Until a servo motor is wired up, its power receptacle has to be kept free of dirt and knocks, and the fitter then pulls the protection off by hand. The receptacle's barrel has a fine thread, 28.6 mm across, and stands 20 mm above its flange, which is the datum. Four screw heads, 3.4 mm high, stand round it, 16.3 mm from the barrel's axis at the nearest; light contact with them is allowed. Nothing may rise more than 40 mm above the flange. The number needed is 20,000 a year.

A soft push-on cap needs no thread and no tool, so it is moulded in TPE and holds by its own stretch.

Inside, it measures 28.1 mm at the mouth and narrows to 27.6 mm. On the 28.6 mm barrel it therefore starts with under 2% of stretch and tightens as it goes home, up to about 3.5%. The same 0.7 degree slope lets it leave the mould.

The inside is over 21 mm deep, so the mouth reaches the flange before the barrel touches the top. The side wall is 2.2 mm and the domed top 1.7 mm, with a small pip in its middle. In all it is 26 mm high.

The mouth is 32.5 mm across when free. Stretched on the barrel it grows to about 33 mm and presses lightly on the four screw heads, which the soft material takes.

The part in CadQuery (millimetres):

```python
"""Power cap."""

import math
import cadquery as cq

DRAFT = 1  # degrees, lean's default; the cap's sides take CAP_DRAFT instead
POWER_BARREL_D = 28.6
CAP_DRAFT, CAP_STRETCH = 0.7, 0.035
POWER_CAP = dict(d=32, bore=POWER_BARREL_D, skirt=21, dome=4.3, pip=6)


def lean(depth, draft=DRAFT):
    return depth * math.tan(math.radians(draft))


def outline(*corners):
    """A face through corners (x, y) or (x, y, radius)."""
    points = [c[:2] for c in corners]
    face = cq.Sketch().polygon(points + points[:1])
    for x, y, radius in (c for c in corners if len(c) == 3):
        corner = cq.selectors.NearestToPointSelector((x, y, 0))
        face = face.vertices(corner).fillet(radius).reset()
    return face


def section(*corners):
    """The half section of a round body, through corners (r, z) or (r, z, radius)."""
    return cq.Workplane("XZ").placeSketch(outline(*corners))


def cap_sections(d, bore, skirt, dome, pip):
    """Outside and inside of a cap; z = 0 is its mouth. It tightens on the barrel as it goes home."""
    r, wall, grip = d / 2, (d - bore) / 2, bore / 2 * (1 - CAP_STRETCH)
    shoulder, crown = skirt + wall + 0.1 * dome, skirt + dome
    outside = [
        (0, 0),
        (r + lean(skirt, CAP_DRAFT), 0),
        (r, shoulder, 0.3 * r),
        (pip / 2, crown, 0.4 * pip),
        (pip / 4, crown + pip / 8, 0.4 * pip),
        (0, crown + pip / 8),
    ]
    inside = [
        (0, 0),
        (grip + lean(skirt, CAP_DRAFT), 0),
        (grip, shoulder - wall, 0.3 * r - wall),
        (pip / 2, crown - wall),
        (0, crown - wall + pip / 8),
    ]
    return section(*outside), section(*inside)


sizes = POWER_CAP

outside, inside = cap_sections(**sizes)
moulding = outside.revolve(360, (0, 0, 0), (0, 1, 0)).cut(
    inside.revolve(360, (0, 0, 0), (0, 1, 0))
)

result = moulding
```
